This part closes the top of a drone motor's rotor, carries the propeller and drives cooling air out at the rim. Depths are below the propeller's face.

- Propeller: four M3 on a 12 mm circle, entering up to 4 mm
- Shaft: 5.52 mm seat; its collar, 7.8 across and 1 high, bears down on the part at depth 1.1
- Steel ring: bore 43.5, outside 45.5, top edge at 4.6, 14 high
- Inside the ring, 24 magnets 4.2 wide, 1.5 thick and 10 high, tops at 6.6; they need even spacing
- Fixed parts below: bearing tube, 17 across, top at 6.6; coils from radius 11.4 to 18.7, top at 4.4; stator, 40 across, top at 6.6
- 21.6 N lift, 0.52 N m torque, 0.5 N m tilt, 8,880 rpm
- Drizzle must not reach the bearing from above
- 3,000 a year

The top stays closed against rain, so air has to leave at the side. A 2.8 mm groove is turned into the rim, down to 40.4 mm diameter. Six pockets milled from below reach 41.6 mm and so break into it. What stands between them are vanes, 2 mm wide at the hub and 6.4 mm at the tip, which pump the air and carry the rim.

All this is cut from 6061-T6 bar, light and without a casting die that 3,000 a year wouldn't repay.

The hub is 5.9 mm deep. Propeller holes 5.1 mm deep leave a 0.8 mm floor, so they stay blind. They must be finished with a flat 2.5 mm end mill, as drawn: the point of a common 118° drill would go 0.75 mm deeper and leave only 0.05 mm. Over the coils the inside is cut back to 3.7 mm depth, which clears them by 0.7 mm.

A spigot of 43.55 mm presses into the steel ring. Notches 4.3 mm wide divide its lower 5 mm into 24 fingers, which space the magnets without a jig.

The model, in build123d:

```python
"""Rotor cap. Closed cap and fan, with its seam to the steel ring at z = 0 and the propeller's face up, at z = 4.6."""

from math import sqrt
from build123d import *

RING_PRESS = 0.05
LEAD_IN = 0.3
EDGE_BREAK = 0.1
THREAD_PITCH = 0.5  # M3
BELL_D = 45.5
LIP_Z = 4.5  # from the motor's mounting face up to the lip of its fixed base
LIP_H = 1.2
BELL_GAP = 0.6
RING_H, RING_WALL = 14, 1
BAND_H = 0.9
SLOT_H, SLOT_FLOOR_D = 2.8, 40.4
EDGE_H = 0.4
BEVEL_W, BEVEL_H = 2, 0.5
COLLAR_H = 1
COLLAR_SUNK = 0.1
RECESS_D = 8
PROP_PCD, PROP_THREAD, PROP_HOLES, PROP_ANGLE = 12, 3, 4, 45  # propeller face: 4 x M3 on a 12 mm circle
PROP_TAP_DEPTH, PROP_DRILL_DEPTH = 4.3, 5.1  # blind, so that neither rain nor a long screw reaches the bearing
RIM_Z = LIP_Z + LIP_H
RING_Z = RIM_Z + BELL_GAP
SEAM_Z = RING_Z + RING_H
CAP_H = BAND_H + SLOT_H + EDGE_H + BEVEL_H
RING_BORE = BELL_D - 2 * RING_WALL
SHEET_T, SHEETS = 0.2, 50  # stacked to height within 0.1, so the count may be one more or less
STACK_H = SHEETS * SHEET_T
STACK_Z = RING_Z + (RING_H - STACK_H) / 2
POLES = 24
MAGNET_W = 4.2
MAGNET_PLAY = 0.1
SPIGOT_L, SPIGOT_BORE = 7, 41.8  # its fingers guide each magnet over half its length
HUB_D, HUB_H = 18, 5.9
COIL_ROOM_D = 38.4
VANES, VANE_ROOT_W, VANE_TIP_W = 6, 2, 6.4
POCKET_BORE, POCKET_D, POCKET_R, ROOF_T = 18.6, 41.6, 1.6, 1.1
SEAT_D = 5.5  # the shaft's shoulder covers the 5.2 that the bearing asks
SPIGOT_D = RING_BORE + RING_PRESS
RECESS_Z = CAP_H - COLLAR_SUNK - COLLAR_H
HUB_Z = CAP_H - HUB_H
MAGNET_TOP = STACK_Z + STACK_H - SEAM_Z


def corners(sketch, *points):
    """The vertices of a sketch that lie at the given points."""
    return [sketch.vertices().sort_by_distance((*point, 0))[0] for point in points]


def cap_pocket():
    """One of the pockets between the cap's vanes, about +x. It reaches past the slot's floor and so opens a window."""
    half = 180 / VANES
    root = Vector(sqrt(POCKET_BORE**2 - VANE_ROOT_W**2) / 2, VANE_ROOT_W / 2).rotate(Axis.Z, -half)
    tip = Vector(sqrt(POCKET_D**2 - VANE_TIP_W**2) / 2, VANE_TIP_W / 2).rotate(Axis.Z, -half)
    with BuildSketch() as pocket:
        with BuildLine():
            Line(root, tip)
            ThreePointArc(tip, (POCKET_D / 2, 0), (tip.X, -tip.Y))
            Line((tip.X, -tip.Y), (root.X, -root.Y))
            ThreePointArc((root.X, -root.Y), (POCKET_BORE / 2, 0), root)
        make_face()
        fillet(pocket.vertices(), POCKET_R)
    return pocket.sketch


rim, spigot = BELL_D / 2, SPIGOT_D / 2
pocket = cap_pocket()
with BuildPart() as cap:
    with BuildSketch(Plane.XZ) as section:
        Polygon(
            (SEAT_D / 2, HUB_Z), (SPIGOT_BORE / 2, HUB_Z), (SPIGOT_BORE / 2, -SPIGOT_L), (spigot, -SPIGOT_L), (spigot, 0), (rim, 0), (rim, BAND_H),
            (SLOT_FLOOR_D / 2, BAND_H), (SLOT_FLOOR_D / 2, BAND_H + SLOT_H), (rim, BAND_H + SLOT_H),
            (rim, CAP_H - BEVEL_H), (rim - BEVEL_W, CAP_H), (RECESS_D / 2, CAP_H), (RECESS_D / 2, RECESS_Z), (SEAT_D / 2, RECESS_Z),
            align=None,
        )
        chamfer(corners(section.sketch_local, (spigot, -SPIGOT_L), (SEAT_D / 2, RECESS_Z)), LEAD_IN)
        chamfer(corners(section.sketch_local, (rim, 0)), EDGE_BREAK)
    revolve(axis=Axis.Z)
    # Room for the coil ends
    with BuildSketch(Plane.XY.offset(HUB_Z)):
        Circle(COIL_ROOM_D / 2)
        Circle(HUB_D / 2, mode=Mode.SUBTRACT)
    extrude(amount=BAND_H - HUB_Z, mode=Mode.SUBTRACT)
    # Pockets, which leave the vanes and the posts in the slot
    with BuildSketch(Plane.XY.offset(HUB_Z)):
        with PolarLocations(0, VANES, 180 / VANES):
            add(pocket)
    extrude(amount=CAP_H - ROOF_T - HUB_Z, mode=Mode.SUBTRACT)
    # Notches, which leave a finger between each two magnets
    with BuildSketch(Plane.XY.offset(-SPIGOT_L)):
        with PolarLocations(spigot, POLES):
            Rectangle(4 * RING_WALL, MAGNET_W + MAGNET_PLAY)
    extrude(amount=SPIGOT_L + MAGNET_TOP, mode=Mode.SUBTRACT)
    # M3 propeller holes, at the thread's major diameter
    with Locations((0, 0, CAP_H)), PolarLocations(PROP_PCD / 2, PROP_HOLES, PROP_ANGLE):
        Hole(PROP_THREAD / 2, PROP_TAP_DEPTH)
        Hole((PROP_THREAD - THREAD_PITCH) / 2, PROP_DRILL_DEPTH)

result = cap.part
```
